- Holds a belt idler together and runs it in two ball bearings, in a robot's arm.
- Datum: the lower face of the idler's pinion; up is positive.
- Stack, all with 8 mm bores: pinion 0 to 19.9, bearing to 24.9, spacer to 36, bearing to 42. All of it must be clamped as one.
- The pinion's hub is 11 mm across at its lower face.
- An M3 x 8 screw with a 1.5 mm washer closes the upper end.
- Below the pinion, the arm's floor is 3.5 mm away.
- Belt pulls at peak: 175 N at 13, 49 N at 3.5. The torque passes from wheel to pinion, not through this part.
- About 1,440 rpm at most. 400 a year.

With no torque to carry, the shaft needs no key or flat: it is a long bolt with a good surface. Its head, 11 mm across and 1.5 thick, bears on the pinion's hub and stays 2 mm off the arm's floor.

The 8 mm length ends at 41.5, half a millimetre inside the top bearing, so the washer presses on the inner ring and not on the shaft. An M3 thread 7.5 mm deep takes the screw.

Even if both belts pulled the same way, bending at the lower bearing's middle would be 175 x 9.4 + 49 x 18.9 = 2,570 N mm, or 51 MPa in an 8 mm section. C45 bears that easily. Head, shank and thread are turned in one clamping from bar, then parted off and blackened.

The part in FreeCAD (millimetres):

```python
"""Idler shaft. Its end screw clamps pinion, spacer and both inner rings against its head; it carries no torque.

z = 0 is the underside of the arm, 8 below the pinion's lower face.
"""

import FreeCAD as App
import Part
from FreeCAD import Vector

PITCH = {3: 0.5, 4: 0.7, 5: 0.8, 8: 1.25}
EDGE = 0.5
TAP_DEPTH = {3: 7.5, 4: 10.5, 5: 10.5, 8: 20}  # blind threads, unless a wall limits them
HUB_CLAMP = 0.5  # a clamped hub stands this far past its shaft's end
IDLER_BEARING_BORE = 8  # F688
J4_FIRST_Z = (8, 15)
MOUNT_TOP = 50


def tapped(shape, m, face, depth):
    """Blind threads from a face, upward if depth is positive; the core hole goes two pitches further."""
    start, direction = Vector(0, 0, face), Vector(0, 0, depth)
    thread = Part.makeCylinder(m / 2, abs(depth), start, direction)
    core = Part.makeCylinder((m - PITCH[m]) / 2, abs(depth) + 2 * PITCH[m], start, direction)
    return shape.cut(thread.fuse(core).removeSplitter())


IDLER_END = MOUNT_TOP - HUB_CLAMP
IDLER_HEAD = (11, 1.5)

head = Part.makeCylinder(IDLER_HEAD[0] / 2, IDLER_HEAD[1], Vector(0, 0, J4_FIRST_Z[0] - IDLER_HEAD[1]))
shaft = Part.makeCylinder(IDLER_BEARING_BORE / 2, IDLER_END - J4_FIRST_Z[0], Vector(0, 0, J4_FIRST_Z[0]))
shaft = shaft.makeChamfer(EDGE, [e for e in shaft.Edges if abs(e.CenterOfMass.z - IDLER_END) < 1e-4])
shaft = shaft.fuse(head).removeSplitter()
shaft = tapped(shaft, 3, IDLER_END, -TAP_DEPTH[3])

result = shaft
Part.show(result)
```
